An optical tube hangs below a guide beam, while the rail carriage that moves it runs on top, inside the beam's channel; this part connects the two. Measured from the axis of the lead screw, which is 6 mm thick and passes straight above the carriage, the carriage's top is 5 mm below, 17 mm wide, with M2 threads on 13 × 12 mm; the beam is 24 mm wide and fills 5.5 to 15.5 mm below, with a channel 21 mm wide down to 7 mm below; it is screwed on at its near side, and on the far side the part passes a fixed wall 17.5 mm from the axis; and the tube's axis is 25 mm below, with a 14.98 mm insulating shank, a 17.5 mm collar in front and a 2 mm keyway on the far side. A 20 N sideways knock can strike the tube 194 mm ahead of the carriage's middle, the tube must come out for service without turning when refitted, and stray light must be absorbed, at 115 K, in 25 arms a year.

The beam lies between carriage and tube, so the part reaches round its far side as a C. Its profile is constant along the tube, and I mill it from 6061 in that direction, all but the cheeks, 20 mm long, then blacken it.

The web is 3.5 mm thick and passes the beam with 1.5 mm to spare and the fixed wall with 0.5; the ring round the tube clears the underside by 0.5. The knock twists the web with 20 N × 194 mm = 3.9 N m, about 53 MPa in shear, which 6061 bears.

The top plate is 4 mm thick, with a round groove that clears the screw by 0.6 mm. Two cheeks straddle the carriage. The near one lies against it and sets the direction; the far one stands 0.2 clear. Both dip 1 mm into the beam's channel and clear it by 0.5. An end mill along the tube would leave a radius between cheek and plate, and hold the carriage off its seat. So I cut the cheeks and the seat from the open near side, with a T-slot cutter 8 mm across and 3 mm wide on a 4 mm neck, which leaves these corners sharp.

The tube slides into a 15 mm bore until its collar stops. A 1 mm slit and one M2.5 screw clamp it, and a 2 mm pin hole on the far side serves the keyway.

CAD program (OpenSCAD, mm):

```openscad
// Tube carrier.

$fn = 96;
eps = 0.01;

LEAD_IN = 0.3;
KEY_PLAY = 0.2;
LIP = 1.5;
PIN_HOLE = 2;
CORNER = 2.2;  // inside corners left by a 4 mm cutter
PITCH_M2_5 = 0.45;  // ISO 261 coarse
CLEARANCE_M2 = 2.2;  // ISO 273
CLEARANCE_M2_5 = 2.7;
TUBE_Z = 133;
SCREW_Z = 158;
CARRIAGE_H = 8;
CARRIAGE_W = 17;
CARRIAGE_BOLT_X = 6.5;
CARRIAGE_BOLT_Y = 6;
GUIDE_BOTTOM = -15.5;
GUIDE_FLOOR = 2.5;
CHEEK_Y = CARRIAGE_W / 2 + LIP;
RAIL_Z = GUIDE_BOTTOM + GUIDE_FLOOR;
SADDLE_Z = RAIL_Z + CARRIAGE_H;
SADDLE_T = 4;
SADDLE_L = 20;
WEB_Y = 13.5;
WEB_T = 3.5;
CARRIER_RING_R = 9;
GROOVE_W = 7.2;
CLAMP_SLIT = 1;
CLAMP_Y = 11.5;
CLAMP_DROP = 3;
CARRIER_PIN_X = 6;
ROOT_D = 15;

CHEEK_Z = SADDLE_Z - LIP;
SADDLE_TOP = SADDLE_Z + SADDLE_T;
CARRIER_Z = TUBE_Z - SCREW_Z;
CLAMP_Z = CARRIER_Z - CLAMP_DROP;
NEAR_CHEEK = -CARRIAGE_W / 2;
FAR_CHEEK = CARRIAGE_W / 2 + KEY_PLAY;

low = CARRIER_Z - CARRIER_RING_R;
high = CARRIER_Z + CARRIER_RING_R;
back = WEB_Y + WEB_T;

// Holes have their mouth at the origin and go down along -z.
module clear(d, depth) {
    translate([0, 0, -depth - eps])
        cylinder(h = depth + 2 * eps, d = d);
}

module blind(d, pitch, depth) {
    translate([0, 0, -depth])
        cylinder(h = depth + eps, d = d);
    // tap drill
    translate([0, 0, -depth - 2 * pitch])
        cylinder(h = depth + 2 * pitch + eps, d = d - pitch);
}

module reamed(d, depth) {
    clear(d, depth);
    translate([0, 0, -LEAD_IN])
        cylinder(h = LEAD_IN + eps, r1 = d / 2, r2 = d / 2 + LEAD_IN + eps);
}

module cheeks() {
    for (y = [[-CHEEK_Y, NEAR_CHEEK], [FAR_CHEEK, CHEEK_Y]])
        translate([y[0], CHEEK_Z])
            square([y[1] - y[0], SADDLE_Z - CHEEK_Z + eps]);
}

// Side view: y across, z up.
module profile() {
    difference() {
        union() {
            polygon([
                [0, low], [back, low], [back, SADDLE_TOP],
                [-CHEEK_Y, SADDLE_TOP], [-CHEEK_Y, SADDLE_Z], [WEB_Y, SADDLE_Z],
                for (i = [0 : 24])
                    let (a = -90 * i / 24)
                        [WEB_Y - CORNER + CORNER * cos(a), high + CORNER + CORNER * sin(a)],
                [0, high]
            ]);
            translate([0, CARRIER_Z])
                circle(CARRIER_RING_R);
        }
        translate([0, CLAMP_Z - CLAMP_SLIT / 2])
            square([back + eps, CLAMP_SLIT]);
        circle(d = GROOVE_W);
    }
    cheeks();
}

difference() {
    rotate([90, 0, 90])
        linear_extrude(SADDLE_L, center = true)
            profile();

    // saddle screws
    for (x = [-CARRIAGE_BOLT_X, CARRIAGE_BOLT_X], y = [-CARRIAGE_BOLT_Y, CARRIAGE_BOLT_Y])
        translate([x, y, SADDLE_TOP])
            clear(CLEARANCE_M2, SADDLE_T);

    // carrier bore
    translate([-SADDLE_L / 2, 0, CARRIER_Z])
        rotate([0, -90, 0])
            reamed(ROOT_D, SADDLE_L);

    // clamp screw
    translate([0, CLAMP_Y, low])
        rotate([180, 0, 0])
            clear(CLEARANCE_M2_5, CARRIER_RING_R - CLAMP_DROP);
    translate([0, CLAMP_Y, CLAMP_Z + CLAMP_SLIT / 2])
        rotate([180, 0, 0])
            blind(2.5, PITCH_M2_5, 6.3);

    // pin
    translate([CARRIER_PIN_X, back, CARRIER_Z])
        rotate([-90, 0, 0])
            reamed(PIN_HOLE, back - ROOT_D / 2 + 0.5);
}
```
